- Anchors the lower end of a gas spring to the inner side wall of a heated chamber.
- Wall: stainless sheet 2 mm thick, with a 10.2 mm hole at the anchor point. Its chamber face is the datum.
- The spring's ball stud has an M6 thread 6 mm long, and its ball centre stands 9 mm above its seat.
- To line up with the spring's upper end, the ball centre must be 18 mm from the datum.
- Force: 100 N along the wall, for the life of the product.
- Humid air at up to 80 °C, splashes of medium, wiping with ethanol.
- 3,000 a year.

The ball must stand 18 mm off the wall and the stud supplies 9 mm, so the boss is 9 mm tall. A 2 mm sheet can't hold an M6 thread against a sideways pull, so the boss carries the thread and is welded to the wall.

It is turned from stainless bar, like the wall, which makes the weld simple and keeps it from rusting. A 10 mm spigot, 2 mm long, drops into the wall's hole to locate it and ends flush behind. The weld goes there, away from the chamber. The 16 mm body gives a shoulder that rests on the sheet.

At the spigot, 100 N x 18 mm = 1.8 N m gives about 21 MPa with the M6 bore taken out. The thread runs right through, so it can be tapped in one pass before parting off.

CAD program (CadQuery, mm):

```python
"""Strut boss."""

import cadquery as cq

WALL_X, WALL_T = 267.5, 2
CHEEK_X = 272
ARM_T, ARM_GAP = 6, 7.5
STRUT_X = CHEEK_X - ARM_GAP - ARM_T

# welded from behind the wall
boss = (
    cq.Workplane("XY")
    .circle(16 / 2)
    .extrude(WALL_X - STRUT_X)
    .faces("<Z")
    .workplane()
    .circle(10 / 2)
    .extrude(WALL_T)
    .faces("<Z")
    .workplane()
    .hole(6)
)

result = boss
```
